A small coloured mark shows through the clear window of a fuse switch's cover. It sits on a plastic barrier 1.5 mm thick, in a notch 3.3 mm long whose floor is the datum. The window's inner face lies 4.5 mm in front of the middle of that floor, slopes by 12° along the barrier and is fitted afterwards; 11 mm is free on either side of the barrier. The mark must go on by hand, stay put when the cover is slammed, and add no fire risk beside live 690 V parts. One per switch makes 50,000 a year.

With the window closing the space in front, the marker needs no snap or glue. It is a small saddle of flame-retardant PA6, coloured through so that it cannot rub off, and moulded in a two-plate tool.

Two legs straddle the barrier. The slot between them is 2.1 mm wide for the 1.5 mm wall, and opens further at the tips so that it drops on easily. The legs reach 3 mm below the notch floor. The top stands 3.5 mm above it, 1 mm short of the window at the middle and 0.7 mm at the nearer edge, so the marker can lift by only 0.7 mm and the legs never leave the barrier.

At 3 mm thick it fits the 3.3 mm notch, which holds it lengthwise. Wings widen the visible top to 14 mm, well inside the free 11 mm on each side.

The part in build123d (millimetres):

```python
"""Marker, drawn on its side: the notch floor is at y = 0, the window toward +y, and z runs along the barrier."""

from math import radians, tan
from build123d import *

DRAFT = 0.5
PLAY = 0.2
FIN_TIP = 0.82
FIN_Z = 19
MARKER_Z = 68.4
MARKER_T = 3


def outline(corners, mode=Mode.ADD):
    """Sketches a polygon; a third number rounds its corner."""
    with BuildSketch() as shape:
        Polygon(*[c[:2] for c in corners], align=None)
        for corner in corners:
            if len(corner) == 3:
                fillet(shape.vertices().sort_by_distance((*corner[:2], 0))[0], corner[2])
    add(shape.sketch, mode=mode)


slot = FIN_TIP / 2 + (MARKER_Z - 1.5 - FIN_Z) * tan(radians(DRAFT)) + PLAY
with BuildPart() as marker:
    with BuildSketch():
        outline([(0, 0), (slot, 0), (slot, -2.5), (slot + 0.4, -3), (3, -3), (3, 0), (7, 0), (7, 3.5, 1), (0, 3.5)])
        mirror(about=Plane.YZ)
    extrude(amount=MARKER_T / 2, both=True)

result = marker.part
```
